Design a coloured accent for the outer side of a toy robot's left shin, low down over the ankle. Heights y are from the floor, x runs toward the heel from the leg's axis, and z outward from the leg's middle plane. The shell's skin is a smooth blend of superelliptic half sections, exponent 3.1. They are about 42 mm deep and span x = −40 to 42 at y = 46, 40 mm deep and −39 to 41 at y = 72, and 34 mm deep and −36 to 37 at y = 94. Its lower edge is at y = 51 in the middle. Two 2.85 mm holes along z, at (±7, 75), locate the part. It carries no load except fingers picking at its edge, indoors, and 50,000 are made a year.

Nothing here is structural, so the part only has to follow the skin, sit straight and stay on. I mould it in orange ABS, which cements well to a shell of the same plastic and needs no paint.

The outline is a trapezoid about 25 mm wide at the bottom, 19 mm at the top and 25 mm high, with rounded corners. It stops about 5 mm above the shell's lower edge. The body is 2.6 mm thick, so it stands out as a raised pad. Its back copies the shell's surface at a distance of 0.1 mm, which is the cement line.

Two 2.6 mm pegs reach 3.5 mm below the skin. Two are needed, since one would let the panel turn while the cement sets. The edges lean in slightly, so the piece leaves the mould straight along z.

The part in CadQuery (millimetres):

```python
"""Left shin trim."""

import math
import cadquery as cq

DRAFT = 1.5
RIB_DRAFT = 0.6
CEMENT = 0.1  # bond line of a trim
PEG = 2.6
SECTIONS = 30  # of a loft, evenly spaced
FAR = 90  # beyond any shell
KNEE_Z = 118
SHIN = (((46, -40, 42, 42, 42, 3.1), (72, -39, 41, 40, 40, 3.1), (94, -36, 37, 34, 34, 3.1), (110, -33, 33, 27.5, 27.5, 3.1),
         (KNEE_Z, -32, 32, 26.5, 26.5, 3.1)), (0, 4))
SHIN_TRIM = ((-13, 55.5), (13, 55.5), (10, 82), (-10, 82))
SHIN_PEGS = ((-7, 75), (7, 75))


def mix(a, b, t):
    return [u + (v - u) * t for u, v in zip(a, b)]


def profile(rows, ends):
    """Evenly spaced rows, with the corners rounded. An end is open (0), or closed by a lip of that width."""
    rows = [list(r) for r in rows]

    def closing(r, lip):
        across, back, front = (min(lip, 0.85 * size) for size in ((r[2] - r[1]) / 2, r[3], r[4]))
        return [[r[0], r[1] + across, r[2] - across, r[3] - back, r[4] - front, r[5]]] if lip else []

    rows = closing(rows[0], ends[0]) + rows + closing(rows[-1], ends[1])
    knots = [rows[0], *(mix(a, b, 0.5) for a, b in zip(rows[1:-2], rows[2:-1])), rows[-1]]
    fine = [mix(mix(a, r, k / 40), mix(r, b, k / 40), k / 40) for a, r, b in zip(knots, rows[1:], knots[1:]) for k in range(40)] + [rows[-1]]
    run = [0]
    for a, b in zip(fine, fine[1:]):
        run.append(run[-1] + math.hypot(b[0] - a[0], math.dist(a[1:5], b[1:5]) / 2))
    spaced = []
    for k in range(SECTIONS):
        s = run[-1] * k / SECTIONS
        i = max(j for j, length in enumerate(run) if length <= s)
        spaced.append(mix(fine[i], fine[i + 1], (s - run[i]) / (run[i + 1] - run[i])))
    return spaced + [rows[-1]]


def sections(rows, ends, inset):
    """The curves across the outer half, inset from its outside, and leaning in from the parting by the draft."""
    rows, lean, steps = profile(rows, ends), math.tan(math.radians(DRAFT)), 14
    first, last = rows[0][0], rows[-1][0]
    grid = []
    for y, x0, x1, back, front, full in rows:
        ring = []
        for k in range(steps + 1):
            c, s = math.cos(k * math.pi / steps), math.sin(k * math.pi / steps) * (k < steps)
            r = (abs(c) ** full + s ** full) ** (-1 / full)
            z = front * s * r
            ring.append(cq.Vector((x0 + x1) / 2 + ((x1 - x0) / 2 - lean * z) * c * r, y + lean * z * (first + last - 2 * y) / (last - first), z))
        grid.append(ring)
    curves = []
    for i, ring in enumerate(grid):
        points, way = [], (i == len(grid) - 1) - (i == 0)
        for k, p in enumerate(ring):
            on, off = grid[min(i + 1, len(grid) - 1)][k] - p, p - grid[max(i - 1, 0)][k]
            along = on + off if way else on.normalized() * off.Length + off.normalized() * on.Length
            around = ring[k + 1] - ring[k - 1] if 0 < k < steps else cq.Vector(0, 0, -1 if k else 1)
            closed = way and ends[way > 0]
            q = p - (cq.Vector(0, way, 0) if closed else along.cross(around).normalized()) * inset
            if way:
                q = cq.Vector(q.x, rows[i][0] + way * (inset * (-1 if closed else 0.3) - lean * q.z), q.z)
            points.append(q)
        rises = [points[1] - points[0], points[-2] - points[-1]]
        tangents = [cq.Vector(0.15 * v.x, v.y if way else 0.15 * v.y, v.z) * sign for v, sign in zip(rises, (1, -1))]
        curves.append(cq.Edge.makeSpline(points, tangents, parameters=list(range(steps + 1)), scale=False))
    return curves


def body(shape, inset=0.0):
    """The solid inside the outer half of shape = (rows, ends)."""
    wires = [
        cq.Wire.assembleEdges([curve, cq.Edge.makeLine(curve.endPoint(), curve.startPoint())])
        for curve in sections(*shape, inset)
    ]
    # the curved skin is the largest face; the parting and the ends are flat
    skin = max(cq.Solid.makeLoft(wires).Faces(), key=lambda f: f.Area())
    edges = sorted(skin.Edges(), key=lambda e: abs(e.positionAt(0.5).z))
    sills = [cq.Edge.makeLine(e.startPoint(), e.endPoint()) for e in edges[2:]]
    loops = [[e, sill] for e, sill in zip(edges[2:], sills)] + [[edges[0], sills[0], edges[1], sills[1]]]
    faces = [cq.Face.makeFromWires(cq.Wire.assembleEdges(loop)) for loop in loops]
    return cq.Solid.makeSolid(cq.Shell.makeShell([skin, *faces])).fix()


def grown(outline, by):
    """The outline that lies further out by so much."""
    points = [cq.Vector(*p) for run in outline for p in run]
    turn = math.copysign(1, sum(a.cross(b).z for a, b in zip(points, points[1:] + points[:1])))
    moved = []
    for before, p, after in zip(points[-1:] + points, points, points[1:] + points[:1]):
        a, b = ((v - u).normalized().cross(cq.Vector(0, 0, turn)) for u, v in ((before, p), (p, after)))
        moved.append((p + (a + b) * (by / (1 + a.dot(b)))).toTuple()[:2])
    return [[moved.pop(0) for _ in run] for run in outline]


def wire(outline, z=0.0):
    runs, edges = [[cq.Vector(*p, z) for p in run] for run in outline], []
    for run, after in zip(runs, runs[1:] + runs[:1]):
        edges.append(cq.Edge.makeThreePointArc(*run))
        edges.append(cq.Edge.makeLine(run[-1], after[0]))
    return cq.Wire.assembleEdges(edges)


def corners(points, radius):
    """The outline of a polygon, with its corners rounded."""
    points = [cq.Vector(*p) for p in points]
    runs = []
    for before, p, after in zip(points[-1:] + points, points, points[1:] + points[:1]):
        a, b = ((q - p).normalized() for q in (before, after))
        half = a.getAngle(b) / 2
        ways = (a * (1 / math.tan(half)), (a + b).normalized() * (1 / math.sin(half) - 1), b * (1 / math.tan(half)))
        runs.append([(p + way * radius).toTuple()[:2] for way in ways])
    return runs


def prism(outline, z0, z1, grow=0):
    """An outline at z0 carried to z1, opening by its draft."""
    return cq.Solid.makeLoft([wire(outline, z0), wire(grown(outline, abs(z1 - z0) * math.tan(math.radians(grow))), z1)], True)


def post(x, y, z0, z1, d, grow=RIB_DRAFT):
    """A boss along z: d across at z0, opening by its draft toward z1."""
    high = z1 - z0
    return cq.Solid.makeCone(d / 2, d / 2 + high * math.tan(math.radians(grow)), high, cq.Vector(x, y, z0), cq.Vector(0, 0, 1))


def height(solid, x, y):
    """The z at which a half body's skin lies over (x, y)."""
    line = cq.Edge.makeLine(cq.Vector(x, y, 1), cq.Vector(x, y, FAR))
    return max(v.Z for v in line.intersect(solid).Vertices())


def trim(shape, outline, pegs, thick):
    """A panel cemented over a shape, inside an outline, with pegs that locate it."""
    skin = body(shape)
    core = cq.Workplane(obj=body(shape, -CEMENT))
    for x, y in pegs:
        core = core.cut(cq.Workplane(obj=post(x, y, height(skin, x, y) - 3.5, FAR, PEG)))
    return (
        cq.Workplane(obj=body(shape, -thick - CEMENT))
        .intersect(cq.Workplane(obj=prism(outline, -1, 65, -RIB_DRAFT - 0.2)))
        .cut(core)
    )


result = trim(SHIN, corners(SHIN_TRIM, 5), SHIN_PEGS, 2.6)
```
